One of these on each side guides a steel carriage, 54 mm wide and 56 mm high, that runs 700 mm to and fro at up to 0.2 m/s inside a painted steel box tube, 72 mm wide and 112 mm high inside, with corner radii of up to 6 mm. From the 15 mm sheave axle, whose end lies just inside the carriage's flat side and must be kept from sliding out, two M5 threads stand 30 mm behind, 14 mm above and below. Nobody can grease it there. Normal loads are a few kilograms, but an emergency stop presses one of them on the tube's floor with about 5.6 kN for an instant; the yearly need is 120.

Dry running against steel calls for a plastic with low friction, so I mill it from acetal sheet. Between carriage and tube there are 9 mm on each side; 8 mm of thickness leaves 1 mm. A height of 110 mm leaves 1 mm above and below, so the same piece guides sideways and upright.

It is 70 mm long and covers the axle's end, which then needs no circlip. The M5 screws are countersunk, with 12 mm sinks, so that no steel touches the tube. There are two pairs of holes, of which each slider uses the one over the carriage's threads: so the same piece, turned end for end, fits either side with its ledge below.

The outer edges have a 6 mm chamfer for the tube's inside radii, and the corners are cut by 4 mm, so that the ends don't dig in. A 3 mm chamfer isn't enough: in a tube with 6 mm radii the slider then doesn't reach the floor, but rides up on the radius, by about 0.3 mm with 1 mm left beside it and by 0.8 mm against the side wall, on little more than a line.

The two M5 screws can't pass the 5.6 kN on from the carriage by themselves: that makes about 70 MPa on the sides of their holes, when acetal yields at about 65 MPa. So the part below the carriage is 12 mm thick, and a ledge 4 mm deep reaches under the carriage and touches it, so that the load doesn't come on the screws first. That leaves a bearing edge 6 mm wide and 62 mm long on the floor; the upper one, 2 mm wide, gets only the normal loads. The emergency load makes about 20 MPa on the ledge and 15 MPa on the bearing edge, or 17 MPa where that crosses a 12 mm screw hole in the floor, on average and more towards one end, which acetal should stand for an instant; a test must confirm it.

The model, in OpenSCAD:

```openscad
// Slider. It guides the carriage in the box tube and keeps the axle in.
//
// The origin is in the middle of the face that lies on the carriage; the ledge, at -y, reaches under it.
// The axle is at x = 11, or at x = -11 on the other side, where the slider is turned end for end.
// SLIDER_AT and the screws' 54 count from the carriage's rear end, 84 mm behind the axle.

$fn = 96;
eps = 0.01;

CLEAR_5 = 5.5;  // ISO 273 clearance hole
CARRIAGE_H = 56;
SLIDER_L = 70;
SLIDER_H = 110;
SLIDER_T = 8;
SLIDER_AT = 73;
SLIDER_SCREWS = [54, 14];
SLIDER_SINK = 12;
SLIDER_CORNER = 4;
SLIDER_EDGE = 6;
SLIDER_LEDGE = 4;
SLIDER_HOLES = [for (side = [-1, 1]) [SLIDER_SCREWS[0], side * SLIDER_SCREWS[1]]];

module outline() {
    hull() {
        square([SLIDER_L - 2 * SLIDER_CORNER, SLIDER_H], center = true);
        square([SLIDER_L, SLIDER_H - 2 * SLIDER_CORNER], center = true);
    }
}

module body() {
    translate([0, 0, -SLIDER_LEDGE])
        hull() {
            linear_extrude(SLIDER_LEDGE + SLIDER_T - SLIDER_EDGE)
                outline();
            // clears the tube's inside corners up to a radius of 6, even on the floor and against the wall
            linear_extrude(SLIDER_LEDGE + SLIDER_T)
                offset(delta = -SLIDER_EDGE)
                    outline();
        }
}

// 90 degree countersunk hole, down from the origin
module countersunk_hole() {
    r = CLEAR_5 / 2;
    sink = SLIDER_SINK / 2;
    translate([0, 0, -SLIDER_T - SLIDER_LEDGE - eps])
        cylinder(r = r, h = SLIDER_T + SLIDER_LEDGE + 2 * eps);
    translate([0, 0, r - sink])
        cylinder(r1 = r, r2 = sink + eps, h = sink - r + eps);
}

difference() {
    body();

    // room for the carriage; what is left below it is the ledge
    translate([-SLIDER_H / 2, -CARRIAGE_H / 2, -SLIDER_LEDGE - eps])
        cube([SLIDER_H, SLIDER_H, SLIDER_LEDGE + eps]);

    // a pair for each side of the carriage
    for (p = SLIDER_HOLES, end = [-1, 1])
        translate([end * (p[0] - SLIDER_AT), p[1], SLIDER_T])
            countersunk_hole();
}
```
